This cap closes the outside of a mower's wheel and gives it its look, yet comes off when the owner needs the wheel screw behind it. With the wheel's inner face as datum, the cap sits in a bore of 176.4 mm from the web at 23 mm out to the rim at 46 mm. Four pockets in the bore, 90° apart, 12.8 mm wide and 1.2 mm deep, end in a ledge at 27 mm. They are open through the web to the wheel's inner side, from where a screwdriver can press the cap's hooks in to free it. On the axis, an 18 mm hub reaches 30 mm and a 9.5 mm screw head 33.8 mm. A glued decorative ring, 170.6 mm inside and 175.6 mm outside, needs a seat at 43.5 mm. Sun, mud and kicks are normal; the yearly need is 60,000.

ASA keeps its colour in the sun without paint, and injection moulding forms face, skirt and hooks in one shot.

Four hooks are cut free from the skirt by slots that run up to 40 mm from the datum. Each barb must bend in by 0.8 mm to pass the bore. With a wall of 2.2 mm and 13.7 mm from root to barb, the strain is 1.5 × 2.2 × 0.8 / 13.7² = 1.4%, which ASA stands for a few removals. The slots' flanks lean 4°, so that the mould halves can shut on each other there.

The face has ten recesses that leave forked spokes between them. They are about 7 mm deep near the middle and 2 mm at the edge. Their backs follow them at about the wall's thickness, to avoid sink marks. A step outside the 170 mm face seats the ring.

CAD program (CadQuery, mm):

```python
"""Hub cap."""

import math
import cadquery as cq

SIDES = (1, -1)
SHUT_OFF = 4  # degrees of lean where the halves of a mould shut on each other
WHEEL_W = 46
RIM_BORE_R = 88.2
CAP_R, CAP_WALL, CAP_ROOT, CAP_DEEP, CAP_FADE, CAP_BOSS_R, SPOKES = 85, 2.2, 1, 9, 5, 11.5, 5
HOOKS, HOOK_START, HOOK_TURN, HOOK_BARB, HOOK_Z, HOOK_ROOT, HOOK_SLOT = 4, 22.5, 7, 0.7, 27, 40, 2
WIDE_PETAL = [(19, 7, 4), (38, 13.5, 9), (58, 17, 12), (77, 14, 10)]  # radius, half width at the face and at the floor
FORK_PETAL = [(27, 3, 1), (45, 6.5, 2.5), (61, 13.5, 8.5), (75, 23, 17)]
PETAL_R = 80


def slope(degrees):
    return math.tan(math.radians(degrees))


def turned(corners, angle=360):
    """A half section of (r, z), revolved about z."""
    return cq.Workplane("XZ").polyline(corners).close().revolve(angle, (0, 0, 0), (0, 1, 0))


def about_z(body, angle):
    return body.rotate((0, 0, 0), (0, 0, 1), angle)


HOOK_ANGLES = [HOOK_START + 360 * k / HOOKS for k in range(HOOKS)]


def petal(rows, wall):
    """A recess between two spokes of the hub cap; with a wall, its back."""
    ends = []
    for column, z, inward, rise in ((1, WHEEL_W + 0.5, 0, 0), (2, WHEEL_W - CAP_DEEP - wall, 2, slope(CAP_FADE))):
        side = [(row[0], row[column] + wall * (1.15 if column == 1 else 0.7)) for row in rows]
        side[0] = (side[0][0] + inward - wall, side[0][1])
        r = PETAL_R - inward + wall
        side[-1] = (math.sqrt(r ** 2 - side[-1][1] ** 2), side[-1][1])
        *side, crest = [cq.Vector(x, y, z + rise * x) for x, y in (*side, (r, 0))]
        other = [cq.Vector(p.x, -p.y, p.z) for p in reversed(side)]
        steps = [float(k) for k in range(len(side))]
        ends.append(cq.Wire.assembleEdges([
            cq.Edge.makeSpline(side, parameters=steps),
            cq.Edge.makeThreePointArc(side[-1], crest, other[0]),
            cq.Edge.makeSpline(other, parameters=steps),
            cq.Edge.makeLine(other[-1], side[0]),
        ]))
    return cq.Workplane(obj=cq.Solid.makeLoft(ends, True))


def recess(rows):
    """A recess as it shows, its floor rounded into its walls."""
    return petal(rows, 0).faces("<Z").edges().fillet(CAP_ROOT)


def recess_back(rows, roof):
    """The back of a recess, rounded into the roof that it hangs from."""
    above = (
        cq.Workplane("XY", origin=(0, 0, roof))
        .box(2 * CAP_R, 2 * CAP_R, WHEEL_W + 1 - roof, centered=(False, True, False))
    )
    rim = cq.selectors.BoxSelector(
        (1, 1 - CAP_R, roof - 0.1), (2 * CAP_R - 1, CAP_R - 1, roof + 0.1), boundingbox=True
    )
    return (
        petal(rows, CAP_WALL)
        .edges().filter(lambda e: e.BoundingBox().zmin < roof < e.BoundingBox().zmax)
        .fillet(2 * CAP_ROOT)
        .union(above)
        .edges(rim).fillet(CAP_ROOT)
    )


CAP_CREST = HOOK_Z - 0.7  # of the hooks' barbs


def hook_slot(r0, r1, mouth):
    """The slot beside a hook: round at the hook's root, its flanks and ends leaning for the shut-off."""
    deep = HOOK_ROOT - mouth
    return (
        cq.Workplane("XY", origin=((r0 + r1) / 2, 0, mouth))
        .rect(r1 - r0, HOOK_SLOT + 2 * slope(SHUT_OFF) * deep)
        .extrude(deep, taper=SHUT_OFF)
        .faces(">Z").edges("|X").fillet(0.45 * HOOK_SLOT)
    )


def cap_room():
    """The room behind the hub cap, with the slots that free its hooks."""
    face, mid, r, w = WHEEL_W, WHEEL_W / 2, RIM_BORE_R - 0.3, CAP_WALL
    roof = face - w - 0.6
    room = turned([(0, roof), (CAP_R - w, roof), (r - w - 0.3, face - 5), (r - w, mid - 1), (0, mid - 1)])
    for rows, start in ((FORK_PETAL, 0), (WIDE_PETAL, 180 / SPOKES)):
        back = recess_back(rows, roof)
        for k in range(SPOKES):
            room = room.cut(about_z(back, start + 360 * k / SPOKES))
    slot = hook_slot(r - w - 2, r + 2.5, mid - 1)
    for a in HOOK_ANGLES:
        for s in SIDES:
            room = room.union(about_z(slot, a + s * (HOOK_TURN / 2 + 1.5)))
    return room


face, mid, r = WHEEL_W, WHEEL_W / 2, RIM_BORE_R - 0.3
tip, ledge = RIM_BORE_R + HOOK_BARB, HOOK_Z - 0.2
barb = turned([(r - 1, mid + 0.2), (r - 0.2, mid + 0.2), (tip, CAP_CREST), (tip, ledge), (r - 1, ledge)], HOOK_TURN)
cap = turned([
    (0, face), (CAP_BOSS_R - 0.7, face), (CAP_BOSS_R, face - 1), (CAP_BOSS_R + 1.3, face - 1), (CAP_BOSS_R + 3, face),
    (CAP_R - 1, face), (CAP_R - 0.1, face - 0.6), (CAP_R, face - 2.5), (r - 0.3, face - 2.5), (r, CAP_CREST),
    (r - 0.4, mid), (0, mid),
])
for rows, start in ((FORK_PETAL, 0), (WIDE_PETAL, 180 / SPOKES)):
    hollow = recess(rows)
    for k in range(SPOKES):
        cap = cap.cut(about_z(hollow, start + 360 * k / SPOKES))
cap = cap.cut(cap_room())
for a in HOOK_ANGLES:
    cap = cap.union(about_z(barb, a - HOOK_TURN / 2))

result = cap
```
